A gyroscope rig consists of two 200 mm cubic frames standing side by side, each about 3.3 kg. They must act as one stiff body. This part ties them at the front, top and rear.

- Each frame presents a 20 mm wide rail on its side of the joint. The rails touch, and their slots run parallel, 10 mm from the joint line on each side.
- The slots take M4 nuts at any point along them.
- In use the frames twist against each other with 2.4 N m about the vertical. Front and rear ties are 200 mm apart.
- The rig may be lifted by one end, which loads the joint with 3.3 N m.
- Fifteen are needed a year.

The twist in use is small: 2.4 N m over 200 mm is 12 N in the front and rear ties. Lifting by one end decides the screw spacing.

Four 4.5 mm holes lie 20 mm apart across the joint, to match the slots, and 56 mm apart along it. If front and rear plates share the 3.3 N m, each screw pair resists 1.65 / 0.056 = 29 N, which M4 screws hold by friction. One screw per rail would let the plate pivot.

The plate is 40 mm wide, to cover both rails, and 75 mm long, which leaves 9.5 mm beyond the hole centres. It is 3 mm 5052-H32 sheet, laser-cut with 2 mm corners, tumbled and anodised black. A flat blank needs no tooling for fifteen a year.

The part in build123d (millimetres):

```python
"""Joining plate."""

from build123d import *

M3, M4, M5, M8 = 3, 4, 5, 8
CLEAR = {M3: 3.4, M4: 4.5, M5: 5.5, M8: 8.4}
SHEET = 3
PROFILE = 20
TIE_WIDTH, TIE_LENGTH, TIE_PITCH, TIE_CORNER = 2 * PROFILE, 75, 56, 2


def grid(across, along, x=0, y=0):
    return [(x + sx * across / 2, y + sy * along / 2) for sx in (-1, 1) for sy in (-1, 1)]


TIE_SCREWS = grid(PROFILE, TIE_PITCH)

with BuildPart() as plate:
    with BuildSketch():
        RectangleRounded(TIE_WIDTH, TIE_LENGTH, TIE_CORNER)
    extrude(amount=SHEET)
    with Locations(*TIE_SCREWS):
        Hole(CLEAR[M4] / 2)

result = plate.part
```
